A six-rotor drone carries its three battery packs on a deck above a live circuit board. Design the deck. Origin at its centre, x forward, y left.

- Ten M3 threaded spacers stand 3 mm above the board, at (±52.5, ±32.75), (0, ±32.75) and (±52.5, ±96).
- The packs lie along x at y = 0 and ±65.5. Each is 50 mm wide and 140 mm long, and is held by 20 mm straps.
- Screw heads under the deck, at (±15.25, ±15.25) and (±15, ±83.5), must stay within reach of a 2 mm hex key.
- Battery plugs begin at x = -83. Key holes in the board at (-15.5, 103.5) and (15.5, -103.5), 5 mm across, stay open.
- The packs weigh 35 N together, and press with about 135 N in a full-thrust climb without payload.
- -10 to 40 °C; 100 a year.

The deck lies 3 mm above live copper, so it should insulate. I use 2 mm phenolic laminate, routed from sheet, since every feature is a plain cut through it.

One pack, 50 mm wide, presses with 45 N midway between screw rows 65.5 mm apart: 45 x (2 x 65.5 - 50) / 8 = 456 N mm. Two windows of 25 x 22 mm under each pack save mass and leave 70 mm of width, with a section modulus of 70 x 2² / 6 = 47 mm³. That gives 10 MPa. The outer edge is held only at its corners, 105 mm apart. Half a pack there gives 22.5 x 105 / 8 = 295 N mm on a strip 17.5 mm wide, or 25 MPa, still well within this laminate.

Slots of 29 x 4 mm between the packs take the straps. The outer straps go round the short edges, in notches that step in to y = 94. Eight 4.5 mm holes let the key through to the heads below. Two more 3.4 mm holes, at (0, ±93.5), have no spacer under them and serve no need. They should be left out: a 6 mm screw put there by mistake would reach 4 mm below the deck, and touch the live board.

The model, in CadQuery:

```python
"""Battery deck."""

import cadquery as cq

SIDES = (1, -1)
PLATE_T = 2
M3_CLEAR = 3.4
M4_CLEAR = 4.5
PLATE_CORNER = 3
DECK_HALF_X, DECK_HALF_Y, DECK_EAR_Y, DECK_TAB = 60, 94, 100.5, (18, 97.5)
DECK_SCREW_X, DECK_SCREW_Y = 52.5, 96
PAD_PITCH = 65.5
PAD_WINDOW, WINDOW_X, WINDOW_CORNER, WINDOW_LEDGE = (27, 24), 32.5, 2.5, 1
STRAP_SLOT, STRAP_X = (29, 4), 30  # for 20 to 25 mm straps
DECK_SCREWS = [(x, s * PAD_PITCH / 2) for s in SIDES for x in (-DECK_SCREW_X, 0, DECK_SCREW_X)]
DECK_SCREWS += [(a * DECK_SCREW_X, s * DECK_SCREW_Y) for s in SIDES for a in SIDES]
BLOCK_SCREW_R, BLOCK_SCREW_T = (83.5, 123.5), 15
STACK_HOLES = 30.5


def both_sides(half):
    """A closed outline from its half at y > 0."""
    return half + [(x, -y) for x, y in reversed(half)]


ear_x, (tab_x, tab_y) = 2 * DECK_SCREW_X - DECK_HALF_X, DECK_TAB
corner = [(DECK_HALF_X, DECK_EAR_Y), (ear_x + 3, DECK_EAR_Y), (ear_x - 3, DECK_HALF_Y), (tab_x + 4, DECK_HALF_Y), (tab_x, tab_y)]

window = (
    cq.Workplane("XY")
    .box(*(v - 2 * WINDOW_LEDGE for v in PAD_WINDOW), PLATE_T, centered=(True, True, False))
    .edges("|Z")
    .fillet(WINDOW_CORNER)
)
windows = (
    cq.Workplane("XY")
    .rarray(2 * WINDOW_X, PAD_PITCH, 2, 3)
    .eachpoint(lambda loc: window.val().moved(loc))
)

deck = (
    cq.Workplane("XY")
    .polyline(both_sides(corner + [(-x, y) for x, y in reversed(corner)]))
    .close()
    .extrude(PLATE_T)
    .edges("|Z")
    .fillet(PLATE_CORNER + 1)
    .cut(windows)
)
deck = (
    deck.rarray(2 * STRAP_X, PAD_PITCH, 2, 2)
    .slot2D(*STRAP_SLOT)
    .cutThruAll()
    .pushPoints(DECK_SCREWS + [(0, DECK_HALF_Y - 0.5), (0, 0.5 - DECK_HALF_Y)])
    .circle(M3_CLEAR / 2)
    .cutThruAll()
    .rarray(STACK_HOLES, STACK_HOLES, 2, 2)
    .circle(M4_CLEAR / 2)
    .cutThruAll()
    .rarray(2 * BLOCK_SCREW_T, 2 * BLOCK_SCREW_R[0], 2, 2)  # a key reaches the side arms' screws
    .circle(M4_CLEAR / 2)
    .cutThruAll()
)

result = deck
```
